This body holds two prisms in the left half of folding binoculars and carries the outer hinge knuckles; x runs outward and y up from the hinge axis, z rearward, in mm. An M34 × 0.75 barrel enters at (32.5, −14.5), z 0.8 to 5. The front prism's long face lies at z 24, round ends R9.5 at (43.7, 1.5) and R8.5 at (59.7, −9.7), reaching 18.5 forward; the rear one's at z 26, R12.5 on the barrel's axis and R9.5 at (43.7, 1.5), reaching 20.5 rearward. Each is held by a 30 mm spring clip with one M2 screw. Covers close z 0.8 and z 64.5, the rear one with three M2 screws and two 2.5 dowels. The other half's knuckles, 21 across, and their washers fill z 11 to 14.1 and 56.4 to 59.5, on an axle of 10 in front and 11 behind, which a 2.5 dowel at (0, −8) locks to this half's rear knuckle. From here the halves fold 44° and open 60°. An 8 × 1.5 strap pulls 100 N rearward at (56, −28.3, 59). Yearly need: 12,000.

Twelve thousand a year pays for a die, so the body is cast in aluminium A380, machined and painted. One 4 mm shelf, z 23 to 27, carries both prisms. Their seats are milled 1 mm deep from either side and 0.1 mm large all round, so each prism can be turned square before it is cemented.

Both rooms open toward their covers with 1.5° draft for the cores; the rear wall is 1.8 mm at its mouth. Posts rise from the shelf to take the rear cover's screws and dowels.

The hinge arms are about 6 mm thick beside their 2.5 mm knuckles, which lie outside the other half's. Shoulders at 12 mm radius, 60° above and 68° below the outward direction, meet their mirror images and end the swing.

The strap passes a 9.5 × 2.5 mm slot in a cast lug. If its outer bar, 3.1 × 4.8 mm, took the whole pull at 4.75 mm from its root, it would see under 50 MPa; the alloy yields near 160.

CAD program (FreeCAD, mm):

```python
"""Left housing, drawn as a right one with X outward, then mirrored: in the finished body outward is -X."""

import FreeCAD as App
import Part
from FreeCAD import Vector
from math import acos, atan2, cos, degrees, radians, sin, tan


def polar(r, angle):
    return Vector(r * cos(radians(angle)), r * sin(radians(angle)), 0)


def heading(v):
    return degrees(atan2(v.y, v.x))


OBJECTIVE = Vector(32.5, -14.5, 0)
PRISM_LEG, PRISM_ANGLE = 19.5, 55
TOP_LOBE = OBJECTIVE + polar(PRISM_LEG, PRISM_ANGLE)
OUTER_LOBE = TOP_LOBE + polar(PRISM_LEG, PRISM_ANGLE - 90)
LOBES = [(OBJECTIVE, 19), (Vector(56, -32.5, 0), -10), (OUTER_LOBE, 13), (TOP_LOBE, 12.5)]  # one section all along
LENGTH = 67
SHEET = 0.8
PLATE_T = 2.5
FRONT, REAR = SHEET, LENGTH - PLATE_T
WALL = 1.8
END_CHAMFER = 0.5
CORE_DRAFT = 1.5
FRONT_ROOM_R, FRONT_ROOM = 16.3, [(OUTER_LOBE, 9.6), (TOP_LOBE, 10.5)]
SHELF_FRONT, SHELF_REAR, SEAT_DEPTH, SEAT_PLAY = 23, 27, 1, 0.1  # the prisms are squared in this play, then elastic cement fills it
FRONT_SEAT, REAR_SEAT = SHELF_FRONT + SEAT_DEPTH, SHELF_REAR - SEAT_DEPTH
FRONT_PRISM, FRONT_PRISM_H = [(TOP_LOBE, 9.5), (OUTER_LOBE, 8.5)], 18.5
REAR_PRISM, REAR_PRISM_H = [(OBJECTIVE, 12.5), (TOP_LOBE, 9.5)], 20.5
WINDOW_LEDGE = 0.75
FRONT_RIDGE, REAR_RIDGE = FRONT_SEAT - FRONT_PRISM_H, REAR_SEAT + REAR_PRISM_H
CLIP_L = 26
CLIP_KNEE = 16
CLIP_W = 4
CLIP_T = 0.5
CLIP_BEND = 2.5
PAD_T = 0.5
CLIP_TIP = CLIP_T + (CLIP_L + CLIP_W / 2 - CLIP_KNEE) * tan(radians(CLIP_BEND))
FRONT_CLIP, REAR_CLIP, FRONT_CLIP_ANGLE, REAR_CLIP_ANGLE = FRONT_RIDGE - PAD_T, REAR_RIDGE + PAD_T, 92, PRISM_ANGLE + 90
POST_D, POST_DRAFT, POST_R, POCKET_L, POCKET_W, HOOK_D, HOOK_W = 4.6, 1, 15.7, 9, 5, 9.5, 2
FRONT_POST = Vector(52.9, -19.1, 0)
REAR_POST, HOOK_POST = [(OBJECTIVE + TOP_LOBE) * 0.5 + polar(r, REAR_CLIP_ANGLE) for r in (-14.3, 14.3)]
COVER_POSTS = [Vector(57, 3.4, 0), HOOK_POST, OBJECTIVE + polar(POST_R, 265)]
COVER_DOWELS = [OBJECTIVE + polar(POST_R, angle) for angle in (180, 305)]
SCREW = 2
SCREW_CORE = 1.6
TAP_DEPTH = 6.5
DRILL_DEPTH = 7.5
SCREW_HOLES = [(FRONT_POST, FRONT_CLIP, 1), (REAR_POST, REAR_CLIP, -1), *[(p, REAR, -1) for p in COVER_POSTS]]  # point, height, way
LUG, LUG_W, LUG_T, SLOT_Y, SLOT_L, SLOT_W = Vector(56, -34.75, 59), 8, 4, -28.3, 9.5, 2.5
KNUCKLE_D = 21
KNUCKLE_T = 2.5
KNUCKLE_GAP = 0.2
WASHER_T = 0.6
ARM_T = 2 * KNUCKLE_T + WASHER_T
FRONT_ARM, REAR_ARM = 8.5, 62  # outer faces
ARMS = [(FRONT_ARM, FRONT_ARM + ARM_T), (REAR_ARM - ARM_T, REAR_ARM)]
KNUCKLES = [(ARMS[0][0], ARMS[0][0] + KNUCKLE_T), (ARMS[1][1] - KNUCKLE_T, ARMS[1][1])]
ARM_DRAFT, ARM_DATUM, SPOT_D, SEAT_D = 1, -7, 16.2, 20.4
SHOULDER_R, OPEN, FOLD = 12, 60, 44
ARM_TOP, ARM_BOTTOM = [(22, 4.6), (34, 7.5)], [(9, -10.7), (14.2, -17)]
AXLE_D = 10
AXLE_REAR_D = 11
PIN_L = 6
PIN_SEAT = 2.48
DOWEL_R = 8
BARREL_THREAD = (34, 0.75)
BARREL_SPIGOT = 5


def core(thread):
    """The bore that an inside thread is cut in."""
    return round(thread[0] - 1.08 * thread[1], 2)


def belt(circles, grow=0, z=0):
    """The outline of a belt laid anticlockwise round (centre, radius) circles, turning left on positive ones and right on negative ones."""
    circles, runs = [(c + Vector(0, 0, z), r + grow) for c, r in circles], []
    following = circles[1:] + circles[:1]
    for (a, r), (b, s) in zip(circles, following):
        # rounded, so that circles that touch stay within the range of acos
        normal = heading(b - a) - degrees(acos(round((r - s) / (b - a).Length, 12)))
        runs.append((a + polar(r, normal), b + polar(s, normal), normal))
    edges = []
    for (start, end, n0), (after, _, n1), (c, r) in zip(runs, runs[1:] + runs[:1], following):
        if (end - start).Length > 1e-6:  # circles that touch have no straight run between them
            edges.append(Part.LineSegment(start, end).toShape())
        turn = (n1 - n0) % 360 if r > 0 else -((n0 - n1) % 360)
        edges.append(Part.Arc(end, c + polar(r, n0 + turn / 2), after).toShape())
    return Part.Wire(edges)


def belt_prism(circles, grow, z, length):
    """A straight solid on a belt outline."""
    return Part.Face(belt(circles, grow, z)).extrude(Vector(0, 0, length))


def belt_draft(circles, grow, z, length, taper):
    """A drafted solid on a belt outline, narrower at its far end if the taper is positive."""
    inset = abs(length) * tan(radians(taper))
    return Part.makeLoft([belt(circles, grow, z), belt(circles, grow - inset, z + length)], True, True)


def rod(at, z, d, length):
    """A round rod that rises from a point, or hangs from it if the length is negative."""
    return Part.makeCylinder(d / 2, abs(length), Vector(at.x, at.y, z), Vector(0, 0, length))


def drafted_rod(at, z, d, length, taper):
    """A round rod that narrows away from its point if the taper is positive."""
    end_r = d / 2 - abs(length) * tan(radians(taper))
    return Part.makeCone(d / 2, end_r, abs(length), Vector(at.x, at.y, z), Vector(0, 0, length))


def wedge(z0, z1):
    """The room between the two drafted faces of a hinge arm."""
    rise = [(x, (x - ARM_DATUM) * tan(radians(ARM_DRAFT))) for x in (-40, 50)]
    points = [Vector(x, -50, z0 - h) for x, h in rise] + [Vector(x, -50, z1 + h) for x, h in rise[::-1]]
    return Part.Face(Part.makePolygon(points + points[:1])).extrude(Vector(0, 100, 0))


def hinge_arm(span, knuckle):
    """A flat arm whose knuckle has half its thickness; its shoulders end the swing."""
    top, bottom = polar(SHOULDER_R, 90 - OPEN / 2), polar(SHOULDER_R, FOLD / 2 - 90)
    top_mid, top_end = [Vector(x, y, 0) for x, y in ARM_TOP]
    bottom_mid, bottom_end = [Vector(x, y, 0) for x, y in ARM_BOTTOM]
    axis = Vector(0, 0, 0)
    outline = [
        Part.Arc(top, top_mid, top_end),
        Part.LineSegment(top_end, OBJECTIVE),
        Part.LineSegment(OBJECTIVE, bottom_end),
        Part.Arc(bottom_end, bottom_mid, bottom),
        Part.LineSegment(bottom, axis),
        Part.LineSegment(axis, top),
    ]
    web = Part.Face(Part.Wire([g.toShape() for g in outline])).extrude(Vector(0, 0, LENGTH))
    swing = rod(axis, 0, KNUCKLE_D + 2 * KNUCKLE_GAP, LENGTH)
    return (
        web.fuse(rod(axis, 0, KNUCKLE_D, LENGTH))
        .removeSplitter()
        .common(wedge(*span))
        .cut(swing.cut(wedge(*knuckle)))
    )


def post(at, top, draft=POST_DRAFT):
    boss = drafted_rod(at, top, POST_D, SHELF_REAR - top, -draft)
    return boss.common(belt_prism(LOBES, -1, 0, LENGTH))


def edges_at(shape, *heights):
    return [e for e in shape.Edges if any(abs(e.CenterOfMass.z - z) < 0.1 for z in heights)]


def housing_casting():
    """A prism housing as it leaves the die, drawn as a right one."""
    body = belt_prism(LOBES, 0, FRONT, REAR - FRONT)
    body = body.makeChamfer(END_CHAMFER, edges_at(body, FRONT, REAR))
    for span, knuckle in zip(ARMS, KNUCKLES):
        body = body.fuse(hinge_arm(span, knuckle))

    # strap lug
    r = 1.5
    x, y = LUG_W / 2 - r, LUG_T / 2 - r
    corners = [(Vector(-x, -y, 0), r), (Vector(x, -y, 0), r), (Vector(x, y, 0), r), (Vector(-x, y, 0), r)]
    lug = belt_draft(corners, 0, 0, 13, -2)
    lug.Placement = App.Placement(LUG, App.Rotation(Vector(1, 0, 0), -90))
    body = body.fuse(lug)

    # front prism room, open toward the barrel; its two inner corners are rounded
    r = 1
    reach = FRONT_ROOM_R + r
    (outer, outer_r), (top, top_r) = FRONT_ROOM
    swing = degrees(acos((reach**2 + PRISM_LEG**2 - (top_r + r) ** 2) / (2 * reach * PRISM_LEG)))
    top_corner = OBJECTIVE + polar(reach, PRISM_ANGLE + swing)
    normal = heading(outer - top) - degrees(acos((top_r - outer_r) / PRISM_LEG))
    offset = (top - OBJECTIVE).dot(polar(1, normal)) + top_r + r
    side_corner = OBJECTIVE + polar(reach, normal + degrees(acos(offset / reach)))
    room = FRONT_ROOM + [(top_corner, -r), (OBJECTIVE, FRONT_ROOM_R), (side_corner, -r)]
    body = body.cut(belt_draft(room, 0, FRONT - 1, SHELF_FRONT - FRONT + 1, CORE_DRAFT))
    body = body.cut(belt_draft(LOBES, -WALL, REAR + 1, SHELF_REAR - REAR - 1, CORE_DRAFT))
    body = body.removeSplitter()
    body = body.makeFillet(0.8, edges_at(body, SHELF_FRONT, SHELF_REAR))
    body = body.fuse(post(REAR_POST, REAR_CLIP, CORE_DRAFT))
    for at in COVER_POSTS + COVER_DOWELS:
        body = body.fuse(post(at, REAR))
    body = body.removeSplitter()

    # light holes
    depth = SHELF_FRONT - SHELF_REAR
    body = body.cut(belt_draft(REAR_PRISM, -WINDOW_LEDGE, SHELF_REAR, depth, CORE_DRAFT))
    return body.cut(
        drafted_rod(OUTER_LOBE, SHELF_REAR, 2 * (FRONT_PRISM[1][1] - WINDOW_LEDGE), depth, CORE_DRAFT)
    )


def hook(post, angle, wall, z):
    """The middle of the round slot that takes a clip's tip; wall is the way that it is cut."""
    return post + polar(CLIP_L, angle) - polar((HOOK_D - CLIP_W) / 2 - 0.2, wall) + Vector(0, 0, z)


FRONT_HOOK = hook(FRONT_POST, FRONT_CLIP_ANGLE, PRISM_ANGLE, FRONT_CLIP - CLIP_TIP + HOOK_W / 2)
REAR_HOOK = hook(REAR_POST, REAR_CLIP_ANGLE, REAR_CLIP_ANGLE, REAR_CLIP + CLIP_TIP - HOOK_W / 2)
CLIP_POCKET = [(FRONT_POST, POCKET_W / 2), (FRONT_POST + polar(POCKET_L, FRONT_CLIP_ANGLE), POCKET_W / 2)]
HINGE_BORES = (AXLE_D, AXLE_REAR_D)

body = (
    housing_casting()
    .cut(belt_prism(FRONT_PRISM, SEAT_PLAY, FRONT_SEAT, -2 * SEAT_DEPTH))
    .cut(belt_prism(REAR_PRISM, SEAT_PLAY, REAR_SEAT, 2 * SEAT_DEPTH))
    .cut(belt_prism(CLIP_POCKET, 0, FRONT_CLIP, -FRONT_CLIP))
)
for at in (FRONT_HOOK, REAR_HOOK):
    body = body.cut(rod(at, at.z - HOOK_W / 2, HOOK_D, HOOK_W))
for at in COVER_DOWELS:
    body = body.cut(rod(at, REAR, PIN_SEAT, -PIN_L))

# barrel thread
body = body.cut(rod(OBJECTIVE, 0, BARREL_THREAD[0], BARREL_SPIGOT + 1))
body = body.cut(rod(OBJECTIVE, 0, core(BARREL_THREAD), BARREL_SPIGOT + 3))

for at, z, way in SCREW_HOLES:
    body = body.cut(rod(at, z, SCREW, way * TAP_DEPTH))
    body = body.cut(rod(at, z, SCREW_CORE, way * DRILL_DEPTH))

slot = [(Vector(LUG.x, SLOT_Y + y, 0), SLOT_W / 2) for y in ((SLOT_W - SLOT_L) / 2, (SLOT_L - SLOT_W) / 2)]
body = body.cut(belt_prism(slot, 0, LUG.z - LUG_T, 2 * LUG_T))

(z0, z1), (z2, z3) = KNUCKLES
AXIS = Vector(0, 0, 0)
for d, z, depth in ((SEAT_D, z0, -1), (SPOT_D, z1, 1), (SPOT_D, z2, -1), (SEAT_D, z3, 1)):  # spot faces
    body = body.cut(rod(AXIS, z, d, depth))
for d, z in zip(HINGE_BORES, (z0, z2)):
    body = body.cut(rod(AXIS, z - ARM_T, d, 2 * ARM_T))

# for the dowel that locks the axle
body = body.cut(rod(Vector(0, -DOWEL_R, 0), REAR_ARM - KNUCKLE_T - 0.5, PIN_SEAT, 2 * KNUCKLE_T + 1))

result = body.removeSplitter().mirror(Vector(0, 0, 0), Vector(1, 0, 0))
Part.show(result)
```
